- Stiffens the sheet of a cabinet door crosswise and offers places for cable ties. Each door has two, one 520 mm and one 2000 mm above the floor, so 1,200 are needed a year.
- It is fixed for good to the inner face of the door, which is 2 mm steel.
- It fits between two upright channels on the same face, whose facing sides stand 575 mm apart.
- Room behind the door's inner face: 31 mm at the lower place, up to the screw heads of a clear screen. At the upper place a rail passes from 2020 mm upward.
- Load: a hand pushing or leaning on the door with about 100 N at mid-span.
- Dusty rooms, -5 to 45 C.

A 2 mm door sheet gives way between its upright channels when someone leans on it. A shallow channel across the gap stiffens it. I bend it from 1.5 mm steel, which spot welds well to the door.

It is 25 mm wide and 22 mm deep, so 9 mm stay free before the screen's screws, and the upper one passes 7.5 mm under the rail. The length of 573 mm leaves 1 mm at each end, so it drops between the uprights without trimming.

The back lies on the door and the open side faces inward, so a welding electrode reaches the back between the legs. Taken alone, on two supports, the channel bends about 0.4 mm under 100 N. The stress at the middle holes is 100 x 573 / 4 / 256 = 56 MPa.

Each leg has five 4 mm holes at 100 mm pitch for cable ties. They sit 16 mm from the back, so a tie can be threaded with the brace already welded on.

The model, in OpenSCAD:

```openscad
// Door brace.

$fn = 96;

GRID = 25;
SHEET = 1.5;
SHEET_R = 2;
STIFFENER = [25, 22];
STIFFENER_X = 300;
STIFFENER_HOLE = 16;
TIE_D = 4;
eps = 0.01;

length = 2 * STIFFENER_X - STIFFENER[0] - 2;

function row(count, pitch) = [for (k = [0 : count - 1]) (k - (count - 1) / 2) * pitch];

// Upright section from y = bottom to y = top, with its two top corners rounded.
module arch(w, bottom, top, r) {
    hull() {
        for (side = [-1, 1])
            translate([side * (w / 2 - r), top - r])
                circle(r);
        translate([-w / 2, bottom])
            square([w, top - r - bottom]);
    }
}

// Section of a U, w wide outside, with its back on y = 0 and its legs toward -y;
// r is the inside radius of the bends.
module channel(w, leg, t, r) {
    difference() {
        arch(w, -leg, 0, r + t);
        arch(w - 2 * t, -leg - eps, -t, r);
    }
}

difference() {
    rotate([90, 0, 90])
        linear_extrude(height = length, center = true)
            channel(STIFFENER[0], STIFFENER[1], SHEET, SHEET_R);

    for (x = row(floor(length / (4 * GRID)), 4 * GRID))
        translate([x, 0, -STIFFENER_HOLE])
            rotate([90, 0, 0])
                cylinder(d = TIE_D, h = 2 * STIFFENER[0], center = true);
}
```
